This is the standing part of an optical encoder. It rides on a turning hub and holds lamp and detector in line across a glass disc. Stations run rearward from its front face.

Two bearings, 21 outside and 5 wide, start at 0 and 6.5. The disc is 39 mm across, from 14 to 15; the 18 mm hub flange in front of it starts at 12.2. The lamp is a 4.7 mm can whose flange seats at 7.5, 17.5 mm below the axis, shining rearward.

The detector board, 53 mm across, sits at 16.5 on three M2 screws and two 2 mm dowels, all on a 47.5 circle: screws at 90°, 210° and 330°, dowels at 120° and 300°, counter-clockwise from the right as seen from behind.

A flat spring holds the front face by two M2 screws on a 25 circle, above and below the axis. Its moving ring, bore 33, must not be touched; screw heads behind it reach 4 mm.

Forces are a few newtons, at 95 °C. 12,000 a year.

Detector, disc and bearings must share one axis, so the body is turned from 6061-T6 bar, then drilled and reamed in a jig.

The front is a 29 mm nose, 2 mm clear of the spring's ring all round. At 7.5, behind the screw heads, it widens to a 52 mm cup. The bearing seats are 21.02 mm, which leaves a film for bonding. A 1.5 mm shoulder between them lets the pair be bonded under light preload, without end play.

The cup's floor is 5.5 mm thick and guides the lamp in a reamed 4.73 mm hole. It stops 1 mm short of the disc. The cup is 43 mm inside, 2 mm clear of the disc's edge, and its 4.5 mm rim takes the board's screws and dowels. The dowels, not the screws, place the detector.

The M2 holes in the nose leave only about 1 mm of wall on either side. That is thin, and the screws' own grip loads it far more than the spring's few newtons. At 500 N a screw, the thread's flanks press outward with 500 × tan 30° = 290 N, which is 290 / π = 92 N across the hole. Over 4.5 mm of thread the two walls offer 9 mm², so they see about 10 MPa; 6061-T6 yields at some 240, so they hold.

The model, in build123d:

```python
"""Encoder body. Its front face lies on z = 0, with z rearward and y up.

Names in _AT are stations behind the motor's mounting face; the body's front face is at 111.5 there.
"""

import math
from build123d import *

CORE_DRAFT = 3  # degrees; only a default for lean(), not used on this turned part
LEAD_IN = 0.5
PITCH = {2: 0.4, 3: 0.5, 4: 0.7, 5: 0.8, 6: 1}
BRACKET_AT = 94.5
ENCODER_BEARING, ENCODER_BEARING_AT = (12, 21, 5), (111.5, 118)  # 6801
BOND_PLAY = 0.02  # the encoder's bearings are bonded under 10 N of preload, so that the disc can't float
BRACKET_L = 13
SEAT_H = 3.5
TETHER_AT, TETHER_T = BRACKET_AT + BRACKET_L + SEAT_H, 0.5
BODY_AT = TETHER_AT + TETHER_T
BODY_NOSE_D, BODY_D, BODY_ROOM_D, BODY_SHOULDER_D, BODY_PCD = 29, 52, 43, 19, 25
BODY_CUP_AT, BODY_FLOOR_AT, BOARD_AT, BODY_THREAD = 119, 124.5, 128, 5.5
LAMP_R = 17.5
LAMP_HOLE = 4.73
BOARD_PCD = 47.5
BOARD_TURN = 90
BOARD_PIN = (2, 6)
BOARD_PIN_TURN = 120
BOARD_PIN_PRESS = 0.02


def polar(radius, angle):
    return radius * math.cos(math.radians(angle)), radius * math.sin(math.radians(angle))


def circle_of(pcd, count, turn=0):
    return [polar(pcd / 2, turn + k * 360 / count) for k in range(count)]


def lean(depth, angle=CORE_DRAFT):
    return depth * math.tan(math.radians(angle))


BODY_SCREWS = circle_of(BODY_PCD, 2, 90)
BOARD_SCREWS = circle_of(BOARD_PCD, 3, BOARD_TURN)
BOARD_PINS = circle_of(BOARD_PCD, 2, BOARD_PIN_TURN)


def outline(points, plane=Plane.XZ):
    """A polygon; a third number rounds that corner. On the default plane it is a half section, radius and z."""
    with BuildSketch(plane) as sketch:
        with BuildLine():
            Polyline(*[p[:2] for p in points], close=True)
        make_face()
        for point in points:
            if len(point) > 2:
                fillet(sketch.vertices().sort_by_distance((*point[:2], 0))[0], point[2])
    return sketch.sketch


def drill_depth(size, thread):
    """Length of the tap drill's full diameter for a blind thread."""
    return thread + 2 * PITCH[size]


def tapped_hole(size, thread):
    """A blind tapped hole that runs from z = 0 toward -z."""
    core, depth = (size - PITCH[size]) / 2, drill_depth(size, thread)
    with BuildPart() as hole:
        revolve(outline([(0, 0), (size / 2, 0), (size / 2, -thread), (core, -thread), (core, -depth), (0, -depth - lean(core, 20))]), Axis.Z)
    return hole.part


BODY_SHOULDER_AT = ENCODER_BEARING_AT[0] + ENCODER_BEARING[2]

seat, shoulder, nose, room, cup = (ENCODER_BEARING[1] + BOND_PLAY) / 2, BODY_SHOULDER_D / 2, BODY_NOSE_D / 2, BODY_ROOM_D / 2, BODY_D / 2
section = [(seat + 0.3, BODY_AT), (nose - 0.3, BODY_AT), (nose, BODY_AT + 0.3), (nose, BODY_CUP_AT), (cup - LEAD_IN, BODY_CUP_AT), (cup, BODY_CUP_AT + LEAD_IN), (cup, BOARD_AT),
           (room, BOARD_AT), (room, BODY_FLOOR_AT), (seat + 0.3, BODY_FLOOR_AT), (seat, BODY_FLOOR_AT - 0.3), (seat, ENCODER_BEARING_AT[1]),
           (shoulder, ENCODER_BEARING_AT[1]), (shoulder, BODY_SHOULDER_AT), (seat, BODY_SHOULDER_AT), (seat, BODY_AT + 0.3)]
with BuildPart() as body:
    revolve(outline([(r, at - BODY_AT) for r, at in section]), Axis.Z)
    with Locations((0, -LAMP_R)):
        Hole(LAMP_HOLE / 2)
    with Locations(*BOARD_PINS):
        Hole((BOARD_PIN[0] - BOARD_PIN_PRESS) / 2)
    with Locations(*[(x, y, BOARD_AT - BODY_AT) for x, y in BOARD_SCREWS], *[Location((x, y, 0), (180, 0, 0)) for x, y in BODY_SCREWS]):
        add(tapped_hole(2, BODY_THREAD), mode=Mode.SUBTRACT)

result = body.part
```
